Technicians pull a 3.5 kg fan tray out of a running switch by this handle, sometimes with a screw still done up.

- It stands on the tray's flat front, over two 5.5 mm holes 257 mm apart. Between its seat and the rear of the plates behind there are 3.7 mm of steel. Access for fixing is from the rear.
- Design pull: 750 N, straight away from the front, at the middle.
- Finger room: at least 25 mm between the front and the grip.
- It may stand 54 mm proud at most.
- Air blows out through the front behind it, so it should cover little of it.
- Bare hands, dry indoor air; no sharp edges.
- 4,000 a year, without costly tooling.

I cast it in A356 aluminium by gravity: at 4,000 a year a simple permanent mould pays, and a pressure die does not. Heat treated to T6, the alloy yields at around 170 MPa.

The bar is a flattened oval, 22 mm wide and 10 thick, with its ends turned down through a 23 mm radius. Its centre line is 38 mm up, which leaves 33 mm for the fingers and stands 43 mm proud. Under 750 N, with the legs sharing the bending, the moment is about 750 x 257 / 7 = 27.5 N·m. Over some 220 mm³ that makes 125 MPa.

The oval's widest line is also the mould's parting line, and the legs taper by 2° so that they draw. Each foot is drilled 14 mm deep and tapped M5 for 11.5. A 12 mm screw from behind engages 8.3 mm, over one and a half diameters, which suits aluminium.

The model, in OpenSCAD:

```openscad
// Handle.

$fn = 96;

HANDLE_W = 22;
HANDLE_T = 10;
HANDLE_EDGE = 3.5;
HANDLE_DRAFT = 2;
HANDLE_SPAN = 257;
HANDLE_H = 38;
HANDLE_R = 23;
HANDLE_LEG = HANDLE_H - HANDLE_R;
HANDLE_TAP = 11.5;
HANDLE_DRILL = 14;
BOTH = [-1, 1];

half = HANDLE_SPAN / 2;
eps = 0.01;

// Points of an arc, without its end point.
function arc(centre, r, from, to, steps = 24) = [
    for (i = [0 : steps - 1])
        let (angle = from + (to - from) * i / steps)
            centre + r * [cos(angle), sin(angle)]
];

// An oval of four arcs, with its thickness along x.
module handle_section(inset = 0) {
    a = HANDLE_W / 2 - inset;
    b = HANDLE_T / 2 - inset;
    r = HANDLE_EDGE - inset;
    crown = (pow(a - r, 2) + b * b - r * r) / (2 * (b - r));
    joint = asin((a - r) / (crown - r));
    polygon(concat(
        arc([b - crown, 0], crown, -joint, joint),
        arc([0, a - r], r, joint, 180 - joint),
        arc([crown - b, 0], crown, 180 - joint, 180 + joint),
        arc([0, r - a], r, 180 + joint, 360 - joint)
    ));
}

module handle_leg() {
    taper = HANDLE_LEG * tan(HANDLE_DRAFT);
    hull() {
        linear_extrude(eps) handle_section(taper);
        translate([0, 0, HANDLE_LEG]) linear_extrude(eps) handle_section();
    }
}

module handle_bend() {
    rotate_extrude(angle = 90, $fn = 192)
        translate([HANDLE_R, 0]) handle_section();
}

module handle_casting() {
    translate([0, 0, HANDLE_H])
        rotate([0, 90, 0])
            linear_extrude(HANDLE_SPAN - 2 * HANDLE_R + 2 * eps, center = true)
                handle_section();
    for (s = BOTH) {
        translate([s * (half - HANDLE_R), 0, HANDLE_LEG])
            rotate([90, 0, 90 - 90 * s])
                handle_bend();
        translate([s * half, 0, 0]) handle_leg();
    }
}

module holes() {
    for (s = BOTH)
        translate([s * half, 0, -eps]) {
            cylinder(r = 2.5, h = HANDLE_TAP + eps);
            cylinder(r = 2.1, h = HANDLE_DRILL + eps);
        }
}

difference() {
    handle_casting();
    holes();
}
```
